- Closes the space under a 2.5 litre water tank, shields the valve there and is the foot the tank stands on.
- Datum: centre of the flat seat it stands on.
- Seat: two round bosses at X ±26, 12 mm high, 13.9 mm across at the foot and 13.1 mm at the top. Both must enter.
- ABS tank above: its floor is 33 mm up, 102 × 100 mm, with corner radii of 4, 3, 12 and 4 mm. A locating rib hangs 2.5 mm below the floor, 97.8 × 95.8 mm outside.
- The valve at X +26 is 22 mm across from 14 mm up, with an 8 mm stem below.
- Joined to the tank for good. Carries 30 N standing; set down by hand several times a week.
- Wet now and then. Yearly need: 60,000.

The tank is ABS, so I mould this tray in ABS too, and the two can be welded. It is a plain open box, 33 mm high with 2 mm walls, that follows the tank's outline. At the rim its inside is 98 × 96 mm, which leaves the tank's rib 0.1 mm of play on each side and sets the weld line.

The walls stand under the tank's edge. About 400 mm of wall, 2 mm thick, carries 30 N at 0.04 MPa, so the tray needs no ribs.

Two 14.4 mm holes pass the bosses with about 0.2 mm all round. The bosses taper, so the tank finds its place as it comes down. The lower edge has a 1.5 mm radius, and the sides have 0.6° of draft.

The part in build123d (millimetres):

```python
"""Valve base."""

import math
from functools import cache
from build123d import *

WALL = 2
DRAFT = 0.6
INSIDE_R = 1
THIN_INSIDE_R = 0.8
REAR_CORNER = 18
DOCK_DRAFT = 0.55  # the tank above widens upward at this angle
PEDESTAL_Z = 114
WATER_Z = (147, 491)
WATER_SIZE = (102, 100)
VALVE_X = 26
sin, cos, tan = (lambda a, f=f: f(math.radians(a)) for f in (math.sin, math.cos, math.tan))


def outline(corners, r=0, grow=0):
    """A polygon with rounded corners (a third number is that corner's own radius), moved outward by grow."""
    if sum(a[0] * b[1] - a[1] * b[0] for a, b in zip(corners, [*corners[1:], corners[0]])) < 0:
        corners = corners[::-1]
    ends, edges = [], []
    for before, corner, after in zip([corners[-1], *corners], corners, [*corners[1:], corners[0]]):
        p = Vector(*corner[:2])
        u, v = (p - Vector(*before[:2])).normalized(), (Vector(*after[:2]) - p).normalized()
        turn = math.atan2(u.cross(v).Z, u.dot(v))
        out = Vector(u.Y + v.Y, -u.X - v.X).normalized()
        p += out * (grow / math.cos(turn / 2))
        radius = corner[2] if len(corner) > 2 else r
        radius = max(radius + math.copysign(1, turn) * grow, 0.6) if radius else 0
        reach = radius * math.tan(abs(turn) / 2)
        ends.append((p - u * reach, p + v * reach))
        if radius:
            edges.append(Edge.make_three_point_arc(p - u * reach, p - out * math.copysign(radius / math.cos(turn / 2) - radius, turn), p + v * reach))
    edges += [Edge.make_line(a[1], b[0]) for a, b in zip(ends, [*ends[1:], ends[0]]) if (a[1] - b[0]).length > 1e-6]
    return facing_up(Face(Wire(edges)))


def facing_up(face):
    return face if face.normal_at().Z > 0 else -face


def disc(at, d):
    return Pos(*at) * Face(Wire.make_circle(d / 2))


def discs(places, d):
    return [disc(at, d) for at in places]


def prism(sketch, z0, z1, draft=DRAFT, on=Plane.XY):
    """The sketch at z0, drawn out to z1 and narrowing on the way."""
    height = (0, 0, abs(z1 - z0))
    if draft and len(sketch.edges()) == 1:
        r = sketch.edges()[0].radius
        solid = Pos(sketch.center()) * Solid.make_cone(r, r - height[2] * tan(draft), height[2])
    else:
        solid = Solid.extrude_taper(sketch, height, draft) if draft else Solid.extrude(sketch, height)
    return on.location * Pos(0, 0, z0) * (solid if z1 > z0 else solid.mirror(Plane.XY))


def pad(sketches, z0, z1, draft=DRAFT, on=Plane.XY, mode=Mode.ADD):
    add([prism(s, z0, z1, draft, on) for s in (sketches if isinstance(sketches, list) else [sketches])], mode=mode)


def pocket(sketches, z0, z1, draft=DRAFT, on=Plane.XY):
    pad(sketches, z0, z1, draft, on, Mode.SUBTRACT)


def at_level(lines, z):
    return [edge for edge in lines if all(abs((edge @ t).Z - z) < 0.01 for t in (0, 0.5, 1))]


def round_corner(z, r=INSIDE_R, pick=None):
    """Rounds the corner where the last pad or pocket meets its floor at the height z."""
    fillet(list(filter(pick, at_level(edges(Select.LAST), z))), r)


def holes(places, d, z0, z1, on=Plane.XY):
    pocket(discs(places, d), z0, z1, 0, on)


def water_plan(z, grow=0, corner=3):
    w, d = WATER_SIZE
    return outline([(-w / 2, -d / 2, 4), (w / 2, -d / 2, corner), (w / 2, d / 2, REAR_CORNER - 6), (-w / 2, d / 2, 4)], grow=grow + (z - WATER_Z[0]) * tan(DOCK_DRAFT))


def water_room(z, wall):
    return water_plan(z, -wall, 4)


TANK_FLOOR = WATER_Z[0] - PEDESTAL_Z


@cache
def make_valve_base():
    with BuildPart() as base:
        pad(water_plan(WATER_Z[0]), TANK_FLOOR, 0)
        fillet(base.edges().group_by(Axis.Z)[0], 1.5)
        pocket(water_room(WATER_Z[0], WALL), TANK_FLOOR, WALL)
        round_corner(WALL, THIN_INSIDE_R)
        holes([(VALVE_X, 0), (-VALVE_X, 0)], 14.4, 0, WALL)
    return base.part


result = make_valve_base()
```
